Inside a steering servo, made 3,000 times a year, one piece must carry the motor, two gear pins, the output's lower bearing and a potentiometer. From the motor's mounting face (z = 0) and the case's middle: the case opening is a round-ended slot of 55.5 × 26 mm below z = 5.9, and the cover's recess is 56.5 × 27 mm up to z = 7.1, both centred on x = 0.15; M2.5 case screws pass at ±26.3, ±11.4. The motor hangs at x = -14.6 on a 6.36 mm boss and two M2.5 screws at y = ±8.5; its 5.64 mm pinion reaches z = 5.0 and drives a 23.56 mm wheel at x = -0.6, z = 3.1 to 4.6. Above the motor turns a bell of 10.4 mm bore with its roof at z = 10.2 and a 23.28 mm wheel round its foot, z = 4.9 to 6.9. The 3 mm pins stand at x = -0.6 (395 N) and -14.6. At x = 15.5 sits an 8 mm bearing bore, z = 4.9 to 9.9 (790 N), over the potentiometer's 5.95 mm pilot, 4 mm shaft and M2 screws at y = ±9.

Gear centres depend on this part, so the flange, both pin holes and the bearing post are milled in one set-up. 6061-T6 is light and strong enough: the middle pin presses on its hole with 395 / (3 × 2.9) = 45 MPa.

The body is a tub with a 2.7 mm floor and a thin wall that drops into the case. Its 1.2 mm flange is clamped under the cover.

The bell's pin must stand where the motor pinion already is. A 9.6 mm tower bridges the pinion, stays 0.4 mm clear of the bell and opens on one side for the driven wheel. The pin gets a 4.4 mm deep hole in its roof. Both pin holes go through, so the pins can be pressed to height.

The bearing post is 7.99 mm h7, a sliding fit that keeps play low. Its 4.3 mm bore passes the sensor's shaft. At 790 N, 2.5 mm above its foot, it bends to about 43 MPa.

The part in FreeCAD (millimetres):

```python
"""Gear deck. Carries motor, gear pins, lower bearing and potentiometer. Origin: on the underside, at the case's middle; the deck's own middle lies at x = 0.15.
Sizes that end in _Z are heights above the underside of the servo, 30.5 below this origin."""

import FreeCAD as App
import Part
from FreeCAD import Vector

TOP_SEAM_Z = 36.4
LEAD_IN, EDGE_BREAK, PRESS = 0.3, 0.15, 0.02
SCREW_X = 26.3
SCREW_Y = 11.4
SCREW_HOLE = 2.7
JOINT_X, JOINT_L, JOINT_W, JOINT_R = 0.15, 56.5, 27, 1.8
LIP_PLAY = 0.06
DECK_PLAY = 0.03
# Gears: module, count
PINION_1, WHEEL_2 = (0.4, 13), (0.4, 57)
PINION_3, OUTPUT_WHEEL = (0.7, 11), (0.7, 35)
OUTPUT_X = 15.5
MIDDLE_X = OUTPUT_X - PINION_3[0] * (PINION_3[1] + OUTPUT_WHEEL[1]) / 2
MOTOR_X = MIDDLE_X - PINION_1[0] * (PINION_1[1] + WHEEL_2[1]) / 2
PIN_D = 3
SHIM_T = 0.2
GEAR_1_Z = 33.6
BELL_ROOF_Z = 40.7
SKIRT_Z = 35.4
BEARING_BORE = 8
BEARING_FIT = 0.01  # the outer rings are pressed in at the bench and the inner rings slide on, so no press force crosses the balls
JOURNAL_D = BEARING_BORE - BEARING_FIT
DECK_Z, DECK_FLOOR_Z, DECK_TOP_Z = 30.5, 33.2, 37.6
TUB_L = 55.5
TUB_W = 26
TUB_WALL = 1
TOWER_D, TOWER_Z, PINION_ROOM_Z, WHEEL_1_ROOM_R = 9.6, BELL_ROOF_Z - SHIM_T, 36.1, 11.95
PIN_BOSS_D, PIN_BOSS_Z = 6.5, GEAR_1_Z - SHIM_T
PEDESTAL_D, POST_Z, POST_BORE = 9.4, 40.2, 4.3
MOTOR_BOSS_D = 6.4
MOTOR_SCREW_Y = 8.5
POT_PILOT_D = 6
POT_SEAT_DEPTH = 1.8
POT_SCREW_Y = 9
POT_SCREW_D = 2
SCREWS = [(i * SCREW_X, j * SCREW_Y) for i in (-1, 1) for j in (-1, 1)]
MOTOR_SCREWS = [(MOTOR_X, j * MOTOR_SCREW_Y) for j in (-1, 1)]
POT_SCREWS = [(OUTPUT_X, j * POT_SCREW_Y) for j in (-1, 1)]
UP = Vector(0, 0, 1)
DOWN = Vector(0, 0, -1)


def level(z):
    return z - DECK_Z


def seat(d, depth, pos, direction, lead=LEAD_IN):
    """A flat-bottomed hole from pos along direction with its lead-in chamfer, to be subtracted."""
    hole = Part.makeCylinder(d / 2, depth, pos, direction)
    return hole.fuse(Part.makeCone(d / 2 + lead, d / 2, lead, pos, direction))


def cylinder(d, x, y, bottom_z, top_z):
    """An upright cylinder between two heights above the underside of the servo."""
    return Part.makeCylinder(d / 2, top_z - bottom_z, Vector(x, y, level(bottom_z)))


def rim_at(shape, z):
    """The edges that lie flat at that height."""
    return [e for e in shape.Edges if abs(e.CenterOfMass.z - z) < 1e-3]


def joint_block(bottom_z, top_z, grow=0):
    length, width = JOINT_L + 2 * grow, JOINT_W + 2 * grow
    block = Part.makeBox(length, width, top_z - bottom_z,
                         Vector(JOINT_X - length / 2, -width / 2, level(bottom_z)))
    corners = [e for e in block.Edges if abs(e.tangentAt(e.FirstParameter).z) > 0.9]
    return block.makeFillet(JOINT_R + grow, corners)


def tub_block(bottom_z, top_z, grow=0):
    r = TUB_W / 2 + grow
    half = TUB_L / 2 + grow - r
    x1, x2, z = JOINT_X - half, JOINT_X + half, level(bottom_z)
    outline = Part.Wire([
        Part.LineSegment(Vector(x1, -r, z), Vector(x2, -r, z)).toShape(),
        Part.Arc(Vector(x2, -r, z), Vector(x2 + r, 0, z), Vector(x2, r, z)).toShape(),
        Part.LineSegment(Vector(x2, r, z), Vector(x1, r, z)).toShape(),
        Part.Arc(Vector(x1, r, z), Vector(x1 - r, 0, z), Vector(x1, -r, z)).toShape(),
    ])
    return Part.Face(outline).extrude(Vector(0, 0, top_z - bottom_z))


# Tub and flange
tub = tub_block(DECK_Z, TOP_SEAM_Z, -LIP_PLAY)
tub = tub.makeChamfer(LEAD_IN, rim_at(tub, 0))
flange = joint_block(TOP_SEAM_Z, DECK_TOP_Z, -DECK_PLAY)
flange = flange.makeChamfer(LEAD_IN, rim_at(flange, level(DECK_TOP_Z)))
for x, y in SCREWS:
    flange = flange.cut(cylinder(SCREW_HOLE, x, y, TOP_SEAM_Z, DECK_TOP_Z))
deck = tub.fuse(flange).removeSplitter()
deck = deck.cut(tub_block(DECK_FLOOR_Z, DECK_TOP_Z, -TUB_WALL))

# Tower for gear 2, boss for gear 1, pedestal and post for the lower bearing
# The tower and the pedestal are both relieved for wheel 1
wheel_1_room = cylinder(2 * WHEEL_1_ROOM_R, MIDDLE_X, 0, DECK_FLOOR_Z, TOWER_Z)
tower = cylinder(TOWER_D, MOTOR_X, 0, DECK_FLOOR_Z, TOWER_Z).cut(wheel_1_room)
pedestal = cylinder(PEDESTAL_D, OUTPUT_X, 0, DECK_FLOOR_Z, SKIRT_Z).cut(wheel_1_room)
pin_boss = cylinder(PIN_BOSS_D, MIDDLE_X, 0, DECK_FLOOR_Z, PIN_BOSS_Z)
post = cylinder(JOURNAL_D, OUTPUT_X, 0, SKIRT_Z, POST_Z)
post = post.makeChamfer(LEAD_IN, rim_at(post, level(POST_Z)))
deck = deck.multiFuse([tower, pedestal, pin_boss, post]).removeSplitter()

# Motor pilot, which opens toward wheel 1, and the through holes in which both gear pins are pressed
holes = [
    seat(MOTOR_BOSS_D, PINION_ROOM_Z - DECK_Z, Vector(MOTOR_X, 0, 0), UP),
    seat(PIN_D - PRESS, TOWER_Z - PINION_ROOM_Z, Vector(MOTOR_X, 0, level(TOWER_Z)), DOWN, EDGE_BREAK),
    seat(PIN_D - PRESS, PIN_BOSS_Z - DECK_Z, Vector(MIDDLE_X, 0, level(PIN_BOSS_Z)), DOWN, EDGE_BREAK),
]
holes += [cylinder(SCREW_HOLE, x, y, DECK_Z, DECK_FLOOR_Z) for x, y in MOTOR_SCREWS]

# Potentiometer: pilot, shaft way and two tapped holes
holes.append(seat(POT_PILOT_D, POT_SEAT_DEPTH, Vector(OUTPUT_X, 0, 0), UP))
holes.append(cylinder(POST_BORE, OUTPUT_X, 0, DECK_Z, POST_Z))
holes += [cylinder(POT_SCREW_D, x, y, DECK_Z, DECK_FLOOR_Z) for x, y in POT_SCREWS]

for hole in holes:
    deck = deck.cut(hole)

result = deck.removeSplitter()
Part.show(result)
```
